Design the anticlockwise propeller (seen from above) of a small toy quadcopter. It must lift 21.5 g in hover at about 22,000 rpm, and 35 g flat out at 28,000 rpm. The motor is rated at 1.0 mN m and gives 1.6 mN m at its peak.

Measure heights from the top of the guard ring. The plain 1 mm motor shaft ends 0.2 mm below it. The motor housing's top lies 5 mm below it, with a 4.4 mm opening round the shaft. The ring's throat has a radius of 30.85 mm.

It will hit grass, walls and fingers, and get wet. Parents should be able to push on a spare without tools or glue. Each product has two of this hand: 120,000 a year.

Blades that strike things should bend and spring back, so I use polypropylene, injection moulded in one piece with the hub.

The diameter is 55 mm, which stays 3.35 mm inside the ring's throat radius. Pitch is 26 mm, or 9.5 m/s at 22,000 rpm. The air through the disc in hover moves at about √(0.211 / (2 × 1.2 × 0.00238)) = 6.1 m/s, so the blades still meet it at a working angle. Near the root I cap the blade angle at 24°. The chord is widest at 7.9 mm, with 6% camber. Thickness is 0.75 mm in the middle and about 0.4 mm at the edges. Lift and torque remain to be measured.

The hub is 5.2 mm across and its foot stays 1 mm above the motor housing. Its bore has six flats 0.92 mm apart, which the 1 mm shaft crushes as it goes in. That gives a grip without glue, and a chamfer leads the shaft in. Whether a parent's push is enough is to be tested.

The part in build123d (millimetres):

```python
"""Propeller B."""

import functools
import math
from build123d import *

SHAFT_D = 1
SHAFT_TOP = -0.2
PROP_Z, BLADE_T, HUB_D, HUB_STEM_D, HUB_FOOT, HUB_TOP = -0.6, 0.75, 5.2, 3.8, -4, 2.8
PROP_PITCH, ROOT_ANGLE, CAMBER = 26, 24, 0.06
BLADE = [(1.5, 3), (5, 4.4), (9, 6.6), (13, 7.8), (17, 7.9), (21, 7), (24.5, 5.5), (26.5, 3.8), (27.5, 2)]  # radius, chord
BLADE = [(r, chord, min(ROOT_ANGLE, math.degrees(math.atan(PROP_PITCH / (2 * math.pi * r))))) for r, chord in BLADE]
HUB_FLATS = SHAFT_D - 0.08  # the six flats of the bore are crushed by the 1 mm shaft


def tan(degrees):
    return math.tan(math.radians(degrees))


def polar(r, degrees):
    return r * math.cos(math.radians(degrees)), r * math.sin(math.radians(degrees))


def pin(at, d, z0, z1, draft=0.5):
    """An upright round of diameter d at z0 that narrows toward z1."""
    base = Plane((*at, z0), z_dir=(0, 0, z1 - z0))
    high = abs(z1 - z0)
    return Solid.make_cone(d / 2, d / 2 - high * tan(draft), high, base) if draft else Solid.make_cylinder(d / 2, high, base)


def around(shape, angles):
    return [shape.rotate(Axis.Z, a) for a in angles]


def blade_line(r, chord, pitch, u, off=0.0):
    """A point of the blade's section; u runs from the trailing edge (-1) to the leading edge (1)."""
    along, up = polar(1, pitch)
    rise = CAMBER * chord * (1 - u * u) + off
    return Vector(r, u * chord / 2 * along - rise * up, PROP_Z + u * chord / 2 * up + rise * along)


@functools.cache
def make_propeller_b():
    """Turns anticlockwise, seen from above."""
    wires = []
    for row in BLADE:
        upper, lower = [[blade_line(*row, u, s * BLADE_T / 2 * (1 - 0.45 * u ** 4)) for u in (-1, -0.6, 0, 0.6, 1)] for s in (1, -1)]
        wires.append(Wire([Edge.make_spline(upper), Edge.make_line(upper[-1], lower[-1]), Edge.make_spline(lower[::-1]), Edge.make_line(lower[0], upper[0])]))
    with BuildPart() as part:
        with BuildSketch(Plane.XZ):
            with BuildLine():
                Polyline((0, HUB_TOP), (0, HUB_FOOT), (HUB_STEM_D / 2, HUB_FOOT), (HUB_STEM_D / 2 + 0.2, -2.6), (HUB_D / 2 - 0.03, -1.9), (HUB_D / 2, PROP_Z), (HUB_D / 2 - 0.03, 0.6))
                TangentArc((0, HUB_TOP), (HUB_D / 2 - 0.03, 0.6), tangent=(1, 0))
            make_face()
        revolve(axis=Axis.Z)
        add(around(Solid.make_loft(wires), (0, 180)))
        with BuildSketch(Plane.XY.offset(HUB_FOOT)):
            RegularPolygon(HUB_FLATS / 2, 6, major_radius=False)
        extrude(amount=SHAFT_TOP - HUB_FOOT, mode=Mode.SUBTRACT)
        add(pin((0, 0), SHAFT_D + 0.6, HUB_FOOT, HUB_FOOT + 0.5, 45), mode=Mode.SUBTRACT)
    return part.part


result = make_propeller_b()
```
